Sand wears the face under a slurry pump's open impeller, and the pump loses head as the gap grows. Design the replaceable face, so that the gap can be reset from outside.

Datum: the new face, on the pump's axis; depths run down from it.
- The impeller's vanes sweep 110 mm radius, 1 mm above the face.
- The pocket is 266 mm across and 25 mm deep. From 27 to 47 mm down, a bore of 160 mm leads to the suction.
- On a 242 mm circle in the pocket's floor are three M8 clearance holes (0°, 120°, 240°) and three M8 screws that push up (60°, 180°, 300°).
- It must follow 6 mm of wear without leaking from pump to suction at 2 bar.
- Stones of 28 mm pass up the middle, round a 48 mm shaft.
- 60 a year, plus spares.

Three screws pull the plate down onto three that push it up, so it can be set level and raised as it wears.

- **Plate:** 265 mm across and 22 mm thick. The M8 threads are blind and lie at 121 mm radius, outside the vanes' sweep, but the slurry that leaves the vanes wears the face there too. Ordinary tapped holes with 13.5 mm of thread would end 19.3 mm deep, and only 2.7 mm of metal would cover their drill points, less than the 6 mm of wear. So the holes end 14.5 mm deep, with a floor milled flat, and 1.5 mm of metal still covers them after 6 mm of wear. A bottoming tap cuts 12 mm of thread, which takes the 11.4 mm that the screws enter.
- **Spigot:** 159.8 mm across and 22 mm long, with an O-ring 35 mm below the face. The bore starts at 27 mm, so the ring is still inside it after 6 mm of lift.
- **Eye:** 130 mm bore, bevelled at both ends. That leaves 41 mm beside the shaft for 28 mm stones.

The material must be hard in use but take threads and a groove. 42CrMo4 is sand-cast, annealed, turned and tapped soft. Then only the face is hardened to 55 HRC, as deep as it may wear, and ground flat for the 1 mm gap.

The part in CadQuery (millimetres):

```python
"""Wear plate. Three screws pull it down on three jack screws, which set its gap to the vanes and take up 6 mm of wear.

The origin is on the axis in the plate's underside, 22 mm below the new face; +z points up to the impeller."""

import math
import cadquery as cq

PITCH = {8: 1.25}
RING_GROOVE, RING_DEPTH = 4, 2.5  # for O-rings of 3 mm cord


def polar(r, angle):
    return (r * math.cos(math.radians(angle)), r * math.sin(math.radians(angle)))


def circle_of(r, angles):
    return [polar(r, a) for a in angles]


def groove(r, z, width=RING_GROOVE, depth=RING_DEPTH):
    """A groove about z in a spigot of radius r."""
    return (
        cq.Workplane("XZ")
        .moveTo(r - depth, z - width / 2)
        .rect(depth + 1, width, centered=False)
        .revolve(360, (0, 0, 0), (0, 1, 0))
    )


WEAR_R = 132.5
WEAR_T = 22
THROAT_R = 80
EYE_R = 65
ADJUST_R = 121
PULL_SCREWS = (0, 120, 240)
WEAR_RING_Z = -13
WEAR_UNDER = [(EYE_R + 6, -22), (THROAT_R - 1.1, -22), (THROAT_R - 0.1, -20), (THROAT_R - 0.1, 0), (WEAR_R - 1, 0), (WEAR_R, 1), (WEAR_R, WEAR_T)]
WEAR_BORE = [(EYE_R + 6, WEAR_T), (EYE_R, WEAR_T - 6), (EYE_R, -14)]
# Blind, and outside the vanes' sweep; their flat floors keep 1.5 mm of metal over them after 6 mm of wear
WEAR_HOLES = circle_of(ADJUST_R, PULL_SCREWS)
TAP, TAP_DEPTH = 8, 12
CORE, CORE_DEPTH = round(TAP - PITCH[TAP] + 0.01, 1), 14.5

piece = (
    cq.Workplane("XZ")
    .polyline(WEAR_UNDER + WEAR_BORE)
    .close()
    .revolve(360, (0, 0, 0), (0, 1, 0))
    .cut(groove(THROAT_R, WEAR_RING_Z))
)

core_holes = cq.Workplane("XY").pushPoints(WEAR_HOLES).circle(CORE / 2).extrude(CORE_DEPTH)
threads = cq.Workplane("XY").pushPoints(WEAR_HOLES).circle(TAP / 2).extrude(TAP_DEPTH)

result = piece.cut(core_holes).cut(threads)
```
